A motor capacitor, a plastic can 45 mm across, 71 mm long and 130 g in weight, lies loose in two saddles inside a pump's dry terminal box and must not rattle or lift out when the pump runs or is carried. Above it the box's lid has four ribs, each 2 mm thick and 20 mm long across the can; from the middle of the group they stand 9 and 21 mm to either side along the can, and their tips end 5.5 mm above its crown. What fills this gap has to press the can down without marking it and allow for differences between cans; the yearly need is 20,000.

Soft foam suits a gap that varies from can to can. It is a plain block, so it is die-cut from sheet and needs no mould.

The sheet is 8 mm thick and is squeezed to 5.5 over the crown, by 31%. That keeps pressure on the can even if it is a little small. Thickness and width go together: 10 mm to either side of the crown the can has dropped by 22.5 − √(22.5² − 10²) = 2.3 mm, so the gap there is 7.8 mm. A pad 20 mm wide therefore just touches at its edges, and a wider one would add nothing.

It is 50 mm long. The outer ribs span 44 mm, so 3 mm is left at each end and no rib slips off onto the can.

The model, in OpenSCAD:

```openscad
// Capacitor pad.

$fn = 96;

PAD_FREE = 8;
LENGTH = 50;
WIDTH = 20;
RADIUS = 2;

// A rectangle with round corners.
module rounded(length, width, radius) {
    offset(r = radius)
        square([length - 2 * radius, width - 2 * radius], center = true);
}

linear_extrude(height = PAD_FREE)
    rounded(LENGTH, WIDTH, RADIUS);
```
